The lifting latch of an underwater vehicle is a steel barrel hung from an umbilical. This part closes the barrel and carries the four hanging lugs. In the worst lift one lug can take 18 kN, plus 8 kN along x at its pin, 60 mm up.

Datum: the lifting axis, x fore and aft. Below is the barrel, 170 mm outside with an 8 mm wall. Four upright ribs, 12 mm thick, stand beside it at y = ±36 to ±48, from 77 to 140 mm out along x, both ways. Above are lugs 12 mm thick, centred at x = ±60 and ±90 mm, their feet running from y = −62 to 62.

A tether guide stands beyond y = 105 mm; its lug welds on from below. The umbilical's straps swing about x and come to rest on this part. Barrel, ribs and lugs are S355 and get painted together. 12 a year.

The lugs pull up while the barrel holds down, so the plate only bridges small offsets. An inner lug is at most 21 mm from the middle of the barrel's wall: 18 kN × 21 mm + 8 kN × 70 mm = 940 N·m, over a 124 mm foot and 20 mm of thickness that is 114 MPa. The 20 mm also gives the straps a firm stop and keeps the plate flat under the lugs' four welds. A 16 mm strap swings down to the plate in the 18 mm between two lugs, so a fillet in there would stop it early. Each lug is therefore bevelled on its side away from the strap, welded from there through its full 12 mm, and dressed flush in the gap.

It is S355 like its neighbours, for welding and one coat of paint. The outline is cut by laser. Before painting, the oxide is blasted or ground off the cut faces and their edges are rounded to 2 mm, because paint fails first on oxide and sharp edges.

The plate is 200 mm wide, so its edge stays 5 mm short of the tether guide. Lengthways it runs from −175 to 160 mm, which covers the ribs at both ends. One end is fully round, the other has 10 mm corners. A 50 mm hole opens the middle.

The part in CadQuery (millimetres):

```python
"""Latch top."""

import math
import cadquery as cq


def polar(radius, angle, centre=(0, 0)):
    return centre[0] + radius * math.cos(math.radians(angle)), centre[1] + radius * math.sin(math.radians(angle))


LATCH_TOP_T = 20


def belt(circles, plane="XY"):
    """Tangents and arcs anticlockwise round circles (x, y, radius); a negative radius is a hollow, 0 a corner."""
    runs = []
    for a, b in zip(circles, circles[1:] + circles[:1]):
        out = math.degrees(math.atan2(b[1] - a[1], b[0] - a[0]) - math.acos((a[2] - b[2]) / math.dist(a[:2], b[:2])))
        runs.append((polar(a[2], out, a), polar(b[2], out, b)))
    outline = cq.Workplane(plane).moveTo(*runs[0][0])
    for (_, end), (onward, _) in zip(runs, runs[1:] + runs[:1]):
        outline = outline.lineTo(*end)
        if math.dist(end, onward) > 1e-6:
            outline = outline.tangentArcPoint(onward, relative=False)
    return outline.close()


top = (
    belt([(-75, 0, 100), (150, -90, 10), (150, 90, 10)])
    .extrude(LATCH_TOP_T)
    .faces(">Z")
    .workplane(origin=(0, 0, 0))
    .hole(2 * 25)
)

result = top
```
